Two bright accents flank the nose of a black toy drone, one in a groove on each side.
- Each groove has a flat floor with round ends, 15.0 mm long and 3.3 mm wide. Its walls open slightly upward. As the nose is curved, the groove is about 1.5 mm deep in the middle and 0.8 mm at the ends.
- The left and right grooves are mirror images in the shell, but their floors are the same.
- The accent should stand up from the groove like a polished bar and look silver.
- It must stay in place when the nose hits a wall, and have no edge that scratches a child.
- Nothing else limits its height.
- 200,000 a year, two on each aircraft.

The groove's floor is symmetrical, so one shape can serve both sides from one mould. It is ABS, parted at its flat back, painted silver and cemented down.

The back is 13.8 x 2.9 mm. That leaves 0.2 mm along each flank, and 0.6 mm at each end, where the stub of the gate finds room without being trimmed flush.

The top is an arc, 1.9 mm high in the middle and about 1.1 mm at the ends, so an object sliding along the nose rides over it. The flanks lean in by 10°, which lets the piece leave the mould, and the upper edges are rounded to 0.5 mm.

The model, in CadQuery:

```python
"""Nose strip."""

import math

import cadquery as cq

STRIP_ENDS = [(16.3, -48.5, 63.3), (13.3, -61.8, 58.2)]  # places in the aircraft, used here for their distance only; the groove's floor runs 0.2 further at each end
STRIP_W, STRIP_END_H, STRIP_H, STRIP_GATE_ROOM = 2.9, 1, 1.9, 0.8
STRIP_L = math.dist(*STRIP_ENDS)

crown = (
    cq.Workplane("XZ")
    .moveTo(-STRIP_L / 2 - 0.5, STRIP_END_H - 0.1)
    .threePointArc((0, STRIP_H), (STRIP_L / 2 + 0.5, STRIP_END_H - 0.1))
    .lineTo(STRIP_L / 2 + 0.5, -1)
    .lineTo(-STRIP_L / 2 - 0.5, -1)
    .close()
    .extrude(STRIP_W, both=True)
)

strip = (
    cq.Workplane("XY")
    .slot2D(STRIP_L - STRIP_GATE_ROOM, STRIP_W)
    .extrude(STRIP_H + 0.2, taper=10)
    .intersect(crown)
    .faces("%CYLINDER")
    .edges()
    .fillet(0.5)
)

result = strip
```
